This small belt pulley drives the wrist-bend reducer in a robot's forearm, where there is little room sideways.

Take the end face of the reducer's input shaft as zero, outwards positive. The shaft end is solid, 22 mm across, and stands 2.5 mm out of the reducer. It has four M3 threads, 4.5 mm deep, on a 16 mm circle. The side cover's inner face is at +13. An HTD 3M belt, 9 mm wide, runs with its middle at +3.5. It comes from a flanged 40-tooth motor pulley; the reducer must turn 4/3 times as fast as the motor, up to about 7,300 rpm.

Peak torque is 0.52 N m. The space is dry and closed, at 0 to 45 °C. We build 300 arms a year, with one pulley in each.

Speeding up by 4/3 from 40 teeth gives 30 teeth, 27.9 mm over the tips. That is wide enough to go over the 22 mm shaft end, so the teeth sit partly around the shaft and the whole pulley is only 11 mm long, from -2 to +9.

The 2 mm socket at the back, 22.06 mm across, centres it and stays 0.5 mm off the reducer. Under the tooth grooves 1.6 mm of metal remains there, plenty for a belt pull of 0.52 / 0.0143 = 36 N.

Four screws pass a floor 6.5 mm thick, so M3 x 10 gets 3.5 mm of thread. Their heads lie in a shallow well, 22.3 mm across, and end at +9.5, 3.5 mm from the cover. An 8 mm hole runs through the middle.

It is sawn from toothed 6061-T6 bar and turned, with the holes milled. The teeth need no flanges, as the motor pulley has them.

The part in CadQuery (millimetres):

```python
"""J5 pulley."""

import math
import cadquery as cq

PILOT_PLAY = 0.06  # on the diameter; here it is added to the socket, as the shaft is bought
CLEAR = {2.5: 2.9, 3: 3.4, 4: 4.5, 5: 5.5}
HEAD = {2.5: 4.5, 3: 5.5, 4: 7, 5: 8.5}  # ISO 4762

# the pulley's end of the reducer's shaft: diameter, bolt circle, M3 screws
shaft, bolt_circle, screws = 22, 16, 4
bore = 8

# a round-tooth belt, and the groove that its pulleys have
pitch = 3
land = 0.381
groove = (0.91, 1.28, 0.3)  # HTD: radius, depth, radius of the teeth's edges
face = 11  # of a pulley without flanges

large = 30  # teeth of the reducer's pulley
reach = 3.5  # from the reducer's shaft end to the middle of the belt
floor = 6.5  # and to the heads of the pulley's screws

PULLEY_SKIRT = 2  # over the shaft's end
GROOVE_OPENING = 0.02  # between the arcs of a groove and of its edges; it leaves short flanks that open by about 10 degrees on each side


def swung(at, angle):
    """A point of a plane, turned anticlockwise about the origin."""
    (x, y), a = at, math.radians(angle)
    return x * math.cos(a) - y * math.sin(a), x * math.sin(a) + y * math.cos(a)


def pulley_tip(teeth):
    """The radius over the teeth."""
    return teeth * pitch / math.tau - land


def toothed_outline(teeth, z):
    """Round grooves with rounded edges, the first on the x axis."""
    (radius, depth, edge), tip = groove, pulley_tip(teeth)
    mouth = math.asin((radius + edge + GROOVE_OPENING) / (tip - edge))
    hollow = (tip - depth + radius, 0)
    corner = ((tip - edge) * math.cos(mouth), (tip - edge) * math.sin(mouth))

    # directions square to the flank and to the flat land between two grooves
    flank = math.atan2(corner[1], corner[0] - hollow[0]) - math.acos(-(radius + edge) / math.dist(hollow, corner))
    top = math.pi / teeth

    half = [(hollow[0] - radius * math.cos(flank), -radius * math.sin(flank))]
    half += [(corner[0] + edge * math.cos(a), corner[1] + edge * math.sin(a)) for a in (flank, (flank + top) / 2, top)]
    points = [(x, -y) for x, y in reversed(half)] + [(tip - depth, 0)] + half

    line = cq.Workplane("XY", origin=(0, 0, z))
    for k in range(teeth):
        p = [swung(at, 360 * k / teeth) for at in points]
        line = line.moveTo(*p[0]) if k == 0 else line.lineTo(*p[0])
        line = (
            line.threePointArc(p[1], p[2])
            .lineTo(*p[3])
            .threePointArc(p[4], p[5])
            .lineTo(*p[6])
            .threePointArc(p[7], p[8])
        )
    return line.close()


low, high = reach - face / 2, reach + face / 2
well = bolt_circle + HEAD[3] + 0.8

# toothed bar
pulley = toothed_outline(large, low).extrude(high - low)

# well for the screws' heads, bore and screw holes
pulley = (
    pulley.faces(">Z")
    .workplane(origin=(0, 0, 0))
    .cboreHole(bore, well, high - floor)
    .polarArray(bolt_circle / 2, 0, 360, screws)
    .hole(CLEAR[3])
)

# socket for the shaft's end
pulley = pulley.faces("<Z").workplane(origin=(0, 0, 0)).hole(shaft + PILOT_PLAY, PULLEY_SKIRT)
pulley = pulley.faces("<Z").edges(cq.selectors.RadiusNthSelector(-1)).chamfer(0.3)

result = pulley
```
